- Closes the underside of a satellite between its separation ring and its rim band.
- Datum: the ring's top face, 200 mm across, and its axis.
- Rim band: 608 mm inside diameter, lower edge 181 mm above the datum.
- Four struts at 0°, 90°, 180° and 270° run straight from ring to rim behind the skin. Each has M3 threads at 130, 162, 194, 226, 258 and 290 mm radius.
- A doubler outside the foot shares the holes at 130 mm and adds eight M3 screws there, at 30° and 60° in each quarter.
- A column flange, 140 mm bore and 194 mm outside, clamps the foot to the ring: twelve M5, at each strut and 22.5° to either side of it, and two 4 mm dowels, at -11.25° and 123.75°, all at 88 mm radius. 6 kN passes through this joint.
- It must go on from below after the band is in place.
- One a year, painted.

Twelve screws clamp the foot, so the cone gets a flat inner flange from 70 to 100 mm radius. 6 kN on the 14,000 mm² under the column is only 0.4 MPa, and 0.8 mm sheet is enough there. Elsewhere the struts carry the load and the skin only closes the body.

It is spun in one piece from 5052. One mandrel forms the flange, the 41.7° flare and the rim together, without a joint to rivet.

The rim turns up into a 10 mm cylinder that slips inside the band with 0.5 mm of play all round, so the cone can be pushed up from below and the gap stays covered. Holes are drilled in a jig to match the struts. A shallow line is engraved along the flare, 5 mm beside the row of screws at 270°.

CAD program (build123d, mm):

```python
"""Cone. The origin is on the axis, 38 mm below the ring's top face."""

from functools import cache
from math import atan, cos, degrees, radians, sin, tan
from typing import NamedTuple
from build123d import *

QUARTERS = (0, 90, 180, 270)  # struts
CORNERS = tuple(range(0, 360, 45))
FACES = tuple(a + 22.5 for a in CORNERS)
RING_TOP = 38
RING_NECK_R = 100
CONE_T, CONE_TOP, CONE_LIP, CONE_PLAY = 0.8, 219, 10, 0.5
CONE_SCREW_RADII = tuple(range(130, 291, 32))
COLLAR_SCREW_AZIMUTHS = [a + step for a in QUARTERS for step in (30, 60)]
SEAM_AZIMUTH, SEAM_OFFSET, SEAM_RADII, SEAM_W, SEAM_DEPTH = 270, -5, (138, 299), 1.5, 0.3
RIM_R = 305
RIM_T = 1
COLUMN_BOLT_R = 88
FLANGE_BORE_R = 70
FLANGE_DOWEL_D = 4
FLANGE_DOWEL_AZIMUTHS = (-11.25, 123.75)
UP = (0, 0, 1)


class Bore(NamedTuple):
    """A hole from its mouth inward. kind: drill, ream, tap, flat (flat-bottomed) or spot (a 90 degree dimple)."""
    at: tuple
    along: tuple
    d: float
    depth: float
    kind: str = "drill"
    blind: bool = False
    pitch: float = 0
    lead: float = 0  # chamfer at the mouth

    @property
    def core_depth(self):
        return self.depth + (3 * self.pitch if self.blind else 0)


def polar(r, azimuth, *z):
    return (r * cos(radians(azimuth)), r * sin(radians(azimuth)), *z)


def turn(point, azimuth):
    """The point turned about Z."""
    c, s = polar(1, azimuth)
    return (point[0] * c - point[1] * s, point[0] * s + point[1] * c, *point[2:])


def upright(r, angle, y):
    """A point in an XZ plane, at an angle up from +x."""
    x, z = polar(r, angle)
    return (x, y, z)


def outline(points, plane=Plane.XY):
    """A closed sketch through (u, v) corners; (u, v, radius) is rounded."""
    with BuildSketch(plane) as sketch:
        corners = [p[:2] for p in points]
        area = sum(a[0] * b[1] - b[0] * a[1] for a, b in zip(corners, corners[1:] + corners[:1]))
        Polygon(*(corners if area > 0 else corners[::-1]), align=None)
        for point in points:
            if len(point) == 3:
                fillet(sketch.vertices().sort_by_distance((*point[:2], 0))[0], point[2])
    return sketch.sketch


def half_section(points):
    """The (r, z) profile of a round piece, to be revolved about Z."""
    return outline(points, Plane.XZ)


def beside(line, gap):
    """The open line moved to its right by gap."""
    ways = [Vector(b[0] - a[0], b[1] - a[1]).normalized() for a, b in zip(line, line[1:])]
    moved = []
    for point, before, after in zip(line, ways[:1] + ways, ways + ways[-1:]):
        mitre = (before + after) * (gap / (1 + before.dot(after)))
        moved.append((point[0] + mitre.Y, point[1] - mitre.X))
    return moved


def sheet_section(line, thickness, radius):
    """Corners of a sheet that lies to the right of the line, with an inside radius at each bend."""
    other = beside(line, thickness)
    near, far = [line[0]], [other[0]]
    for a, b, c, twin in zip(line, line[1:], line[2:], other[1:]):
        left = (b[0] - a[0]) * (c[1] - b[1]) > (b[1] - a[1]) * (c[0] - b[0])
        near.append((*b, radius if left else radius + thickness))
        far.append((*twin, radius + thickness if left else radius))
    return near + [line[-1], other[-1]] + far[::-1]


def cut_holes(bores):
    """Cuts the holes in the part that is being built."""
    cutters = []
    for bore in bores:
        r, core = bore.d / 2, (bore.d - bore.pitch) / 2
        if bore.kind == "spot":
            profile = [(0, 0), (r, 0), (0, r)]
        else:
            mouth = [(r + bore.lead, -0.3), (r + bore.lead, 0), (r, bore.lead)] if bore.lead else [(r, -0.3)]
            end = bore.depth + (0 if bore.blind else 0.3)
            below = [(core, end), (core, bore.core_depth), (0, bore.core_depth)] if bore.blind and bore.pitch else [(0, end)]
            profile = [(0, -0.3), *mouth, (r, end), *below]
        cutters.append(Plane(bore.at, z_dir=bore.along).location * round_cutter(tuple(profile)))
    add(cutters, mode=Mode.SUBTRACT)


@cache
def round_cutter(profile):
    return Solid.revolve(Face(Wire.make_polygon([(r, 0, z) for r, z in profile])), 360, Axis.Z)


CONE_OUTSIDE = [(FLANGE_BORE_R, RING_TOP), (RING_NECK_R, RING_TOP), (RIM_R - RIM_T - CONE_PLAY, CONE_TOP), (RIM_R - RIM_T - CONE_PLAY, CONE_TOP + CONE_LIP)]
CONE_LINE = beside(CONE_OUTSIDE, -CONE_T)
CONE_SLOPE = degrees(atan((CONE_TOP - RING_TOP) / (CONE_OUTSIDE[2][0] - RING_NECK_R)))
CONE_INWARD = upright(1, CONE_SLOPE + 90, 0)


def on_cone(r, inward=0.0):
    """(r, z) of the point so far inside the cone's outer face."""
    return (r + inward * CONE_INWARD[0], RING_TOP + (r - RING_NECK_R) * tan(radians(CONE_SLOPE)) + inward * CONE_INWARD[2])


def cone_hole(r, azimuth, inward=0.0):
    at = on_cone(r, inward)
    return Bore(polar(at[0], azimuth, at[1]), turn(CONE_INWARD, azimuth), 3.4, CONE_T)


CONE_SCREW_HOLES = [cone_hole(r, a) for a in QUARTERS for r in CONE_SCREW_RADII[1:]]
CONE_HOLES = [
    *CONE_SCREW_HOLES, *[cone_hole(CONE_SCREW_RADII[0], a) for a in (*QUARTERS, *COLLAR_SCREW_AZIMUTHS)],
    *[Bore(polar(COLUMN_BOLT_R, a, RING_TOP), UP, 5.5, CONE_T) for a in FACES + QUARTERS],
    *[Bore(polar(COLUMN_BOLT_R, a, RING_TOP), UP, FLANGE_DOWEL_D + 0.5, CONE_T) for a in FLANGE_DOWEL_AZIMUTHS],
]
SEAM_ENDS = [turn((x, SEAM_OFFSET, z), SEAM_AZIMUTH) for x, z in (on_cone(r, SEAM_DEPTH) for r in SEAM_RADII)]


@cache
def make_cone():
    start, end = map(Vector, SEAM_ENDS)
    with BuildPart() as cone:
        revolve(half_section(sheet_section(CONE_LINE, CONE_T, 3)), Axis.Z)
        cut_holes(CONE_HOLES)
        with BuildSketch(Plane((start + end) / 2, end - start, -Vector(turn(CONE_INWARD, SEAM_AZIMUTH)))):
            SlotCenterToCenter((end - start).length, SEAM_W)
        extrude(amount=1, mode=Mode.SUBTRACT)
    return cone.part


result = make_cone()
```
